The upper deck of a folding octocopter's hub ties together eight arm forks, 55 mm wide and reaching 210 mm from the centre, at 22.5° and every 45° on; each takes four M3 screws, 157 and 167 mm out and 18 mm either side of its line, and loads the deck with 645 N in its plane. Two 2 kg packs, 70 mm wide, lie on it 56 mm left and right of centre under 20 mm straps at 55 mm fore and aft, a hand must reach plugs below its middle, a mast needs M3 screws at (±9, 150), the GPS lead beside it passes at (48, 135) through a grommet that sits in a 12 mm hole, and 26 x 13 mm sockets with M3 screws 36 mm apart rise at (33, -130) and (-15, -130). Standoffs take M3 screws 173 mm out at 0° and every 45°, where side panels have 12 x 1.5 mm tabs 181.25 mm out and 22 mm either side; we build 150 a year.

The forks' 645 N acts in the plane, so I choose by modulus times thickness. Aluminium 6061-T6 of 2 mm gives 138 kN/mm, as much as 3 mm of carbon plate, and laser cutting needs no tool at 150 a year.

The outline is an octagon 374 mm across flats, with a nose over each fork that runs out to 210 mm and narrows from 62 to 38 mm. Corners have 4 mm radii.

A hatch of 160 x 76 mm lets a hand in. It lies under the packs and stops 6.5 mm short of the strap slots, which are 21 x 3.5 mm and hug each pack's sides. Two 4.2 mm holes beside the hatch take press nuts for its cover; they are reamed, because a press nut needs a truer hole than the laser leaves. The panels' slots are 1.8 mm wide for 1.5 mm tabs. The edges of outline, hatch and strap slots are broken after cutting, so that the straps don't chafe.

CAD program (CadQuery, mm):

```python
"""Top plate."""

from math import cos, radians, sin
import cadquery as cq

ARMS = 8
ARM_STEP = 360 / ARMS
FIRST_ARM = ARM_STEP / 2
M3 = 3
M3_CLEAR = 3.4
M4 = 4
PLATE_T = 2
HUB_APOTHEM = 187
NOSE_R, NOSE_W, NOSE_ROOT_W = 210, 38, 62
PLATE_CORNER = 4
PANEL_R = 182
PANEL_T = 1.5
TAB_W = 12
TAB_AT = 22
TAB_PLAY = 0.3
STANDOFF_R = 173
PRESS_NUTS = {M3: (4.2, 5.6, 1.5), M4: (6.4, 8.7, 2)}   # broaching nuts: hole, across and height of the body
GROMMET_D = 12
GPS_LEAD_AT = (48, 135)
HATCH_L, HATCH_W, HATCH_CORNER = 160, 76, 8             # under the packs; a hand reaches the plugs and the straps through it
LID_SCREW_Y = 48
PIVOT_R = 203
FORK_SCREWS = [(x, y) for x in (-46, -36) for y in (-18, 18)]
PACK_W = 70
PACK_X = 56
STRAP_W, STRAP_T, STRAP_Y, STRAP_SLOT_W = 20, 1.5, 55, 3.5
STRAP_SLOTS = [(x + s * (PACK_W + STRAP_T) / 2, y) for x in (-PACK_X, PACK_X) for s in (-1, 1) for y in (-STRAP_Y, STRAP_Y)]
QS8_AT = [(33, -130), (-15, -130)]                      # QS8 panel sockets; they come off with the top plate
QS8_L = 26
QS8_W = 13
QS8_SCREWS = 36
MAST_Y = 150
MAST_PCD = 18


def polar(r, angle, side=0):
    """The point r out along a ray, and side to the left of it."""
    a = radians(angle)
    return r * cos(a) - side * sin(a), r * sin(a) + side * cos(a)


def circle_of(d, count, start=0):
    return [polar(d / 2, start + k * 360 / count) for k in range(count)]


ARM_ANGLES = [FIRST_ARM + k * ARM_STEP for k in range(ARMS)]
FORK_HOLES = [polar(PIVOT_R + x, a, y) for a in ARM_ANGLES for x, y in FORK_SCREWS]
STANDOFFS = circle_of(2 * STANDOFF_R, ARMS)
MAST_SCREWS = circle_of(MAST_PCD, 2)
MAST_HOLES = [(x, MAST_Y + y) for x, y in MAST_SCREWS]
QS8_HOLES = [(x + s * QS8_SCREWS / 2, y) for x, y in QS8_AT for s in (1, -1)]
LID_SCREWS = [(0, LID_SCREW_Y), (0, -LID_SCREW_Y)]


def hub_edge(side):
    """How far out along an arm the octagon's edge lies, so far to its side."""
    return (HUB_APOTHEM - abs(side) * sin(radians(FIRST_ARM))) / cos(radians(FIRST_ARM))


def hub_plate(corner):
    """The outline through the given corners, repeated at each arm, with the fork and standoff holes and the panels' slots."""
    plate = (
        cq.Workplane("XY")
        .polyline([polar(r, a, side) for a in ARM_ANGLES for r, side in corner])
        .close()
        .extrude(PLATE_T)
        .edges("|Z")
        .fillet(PLATE_CORNER)
        .pushPoints(FORK_HOLES + STANDOFFS)
        .circle(M3_CLEAR / 2)
        .cutThruAll()
    )
    slot_w = PANEL_T + TAB_PLAY
    for k in range(ARMS):
        a = k * ARM_STEP
        plate = (
            plate.pushPoints([polar(PANEL_R - PANEL_T / 2, a, side) for side in (TAB_AT, -TAB_AT)])
            .slot2D(TAB_W + TAB_PLAY + slot_w, slot_w, a + 90)
            .cutThruAll()
        )
    return plate


nut_hole = PRESS_NUTS[M3][0]

root = NOSE_ROOT_W / 2
sockets = (
    cq.Workplane("XY")
    .pushPoints(QS8_AT)
    .rect(QS8_L + 0.4, QS8_W + 0.4)
    .extrude(PLATE_T)
    .edges("|Z")
    .fillet(1.7)
)
hatch = cq.Workplane("XY").rect(HATCH_L, HATCH_W).extrude(PLATE_T).edges("|Z").fillet(HATCH_CORNER)

result = (
    hub_plate([(hub_edge(root), -root), (NOSE_R, -NOSE_W / 2), (NOSE_R, NOSE_W / 2), (hub_edge(root), root)])
    .pushPoints(STRAP_SLOTS)
    .slot2D(STRAP_W + 1, STRAP_SLOT_W, 90)
    .cutThruAll()
    .pushPoints(MAST_HOLES + QS8_HOLES)
    .circle(M3_CLEAR / 2)
    .cutThruAll()
    .pushPoints([GPS_LEAD_AT])
    .circle(GROMMET_D / 2)
    .cutThruAll()
    .pushPoints(LID_SCREWS)
    .circle(nut_hole / 2)
    .cutThruAll()
    .cut(sockets)
    .cut(hatch)
)
```
